- Fixed outer gear of a planetary in a prosthetic hand.
- Sits in a 24 mm bore. Heights count from its lower seat, where a wave spring of 18.5 to 23.7 mm diameter pushes up with 50 N. A steel drum closes the space at 4.4 mm.
- Inside run three planets from 0.2 to 4.2 mm: module 0.3, 29 teeth, 20°, shift −0.4, orbit radius 5.85 mm, tips 9.06 mm across. The sun has 10 teeth.
- A 2.5 mm dowel stands along the bore's wall, 12.4 mm from the axis, to take the torque.
- Torque: 1.3 Nm in either direction.
- Grease-filled, closed space.
- 2,000 a year.

Sun and planets fix the count: 10 + 2 × 29 = 68 teeth, with the planets' shift of −0.4.

The blank is turned from 42CrMo4 to 23.96 mm, a sliding fit in the bore, and 4.4 mm high, so the wave spring clamps it against the drum. Teeth through the whole height can be broached in one pass. They stay unhardened: a hollow flank on a planet's round one spreads the load, and each mesh carries only about 1.3 Nm / 10.2 mm / 3 = 42 N.

The tooth spaces reach 10.46 mm from the axis and the planets' tips 10.38 mm, so they clear by about 0.08 mm.

A round notch, 2.6 mm across, fits the dowel, which takes about 110 N. Behind it 0.6 mm of steel is left to the tooth spaces; elsewhere the rim is 1.5 mm thick.

CAD program (build123d, mm):

```python
"""Ring gear."""

from math import acos, cos, degrees, dist, pi, radians, sin, tan
from build123d import *

def polar(radius, angle, centre=(0, 0)):
    return centre[0] + radius * cos(radians(angle)), centre[1] + radius * sin(radians(angle))


def tip_radius(module, count, shift):
    return module * (count / 2 + 1 + shift)


def flank(module, count, shift, backlash, over=0, depth=2.25):
    """An involute flank of 20 degrees from root to tip: (radius, angle from the tooth's middle)."""
    base, tip = module * count / 2 * cos(radians(20)), tip_radius(module, count, shift + over)
    root = tip - depth * module
    half = (pi / 2 + 2 * shift * tan(radians(20)) - backlash / module) / count + tan(radians(20)) - radians(20)
    radii = [root] * (root < base) + [max(root, base) + (tip - max(root, base)) * (k / 4) ** 1.5 for k in range(5)]
    return [(r, degrees(half - tan(acos(min(base / r, 1))) + acos(min(base / r, 1)))) for r in radii]


def plain_ring(inner, outer, height, chamfer=0.3):
    return (inner, 0, chamfer), (outer, 0, chamfer), (outer, height, chamfer), (inner, height, chamfer)


STACK_R = 11.98
KEY_AT = (0, -12.4)
KEY_D = 2.6
RING_Z = -31
DRUM_Z = -26.6
FINE_MODULE = 0.3
SUN_TEETH = 10
PLANET_TEETH = 29
FINE_SHIFT = 0.4
FINE_BACKLASH = 0.02
RING_TEETH = SUN_TEETH + 2 * PLANET_TEETH
RING_FORM = (FINE_MODULE, RING_TEETH, -FINE_SHIFT, -FINE_BACKLASH, 0.25, 2.15)
RING_BLANK = plain_ring(flank(*RING_FORM)[0][0] - 0.05, STACK_R, DRUM_Z - RING_Z, 0.2)


def chamfered(profile):
    """A half section's corners (radius, height); a third number breaks that corner."""
    corners = []
    for before, corner, after in zip((profile[-1], *profile), profile, (*profile[1:], profile[0])):
        for toward in (before, after) if len(corner) > 2 else ():
            corners.append(tuple(c + (t - c) * corner[2] / dist(corner[:2], toward[:2]) for c, t in zip(corner[:2], toward)))
        corners += [corner] * (len(corner) == 2)
    return corners


def half_section(profile):
    with BuildSketch(Plane.XZ) as face:
        Polygon(*chamfered(profile), align=None)
    return face.sketch


def toothed(module, count, *form):
    """A gear's face, with a tooth on +x."""
    side = flank(module, count, *form)
    with BuildLine(mode=Mode.PRIVATE) as tooth:
        for hand in (-1, 1):
            points = [polar(r, hand * angle) for r, angle in side]
            Spline(*points[-5:])
            if len(points) > 5:
                Line(*points[:2])
        CenterArc((0, 0), side[-1][0], -side[-1][1], 2 * side[-1][1])
        CenterArc((0, 0), side[0][0], side[0][1], 360 / count - 2 * side[0][1])
    with BuildSketch() as face:
        make_face([edge.rotate(Axis.Z, 360 * k / count) for k in range(count) for edge in tooth.edges()])
    return face.sketch


def slab(face, start, end, mode=Mode.ADD):
    """A face drawn on the xy plane, extruded between two heights."""
    extrude(Pos(0, 0, start) * face, end - start, dir=(0, 0, 1), mode=mode)


def rod(plane, spots, d, start, end, mode=Mode.ADD):
    """Cylinders between two heights above a plane."""
    with Locations(plane.offset((start + end) / 2)), Locations(*spots):
        Cylinder(d / 2, abs(end - start), mode=mode)


def bore(plane, spots, d, start, end):
    rod(plane, spots, d, start, end, Mode.SUBTRACT)


def key_notch():
    bore(Plane.XY, (KEY_AT,), KEY_D, 0, 10)


with BuildPart() as ring:
    revolve(half_section(RING_BLANK), Axis.Z)
    slab(toothed(*RING_FORM), 0, DRUM_Z - RING_Z, Mode.SUBTRACT)
    key_notch()

result = ring.part
```
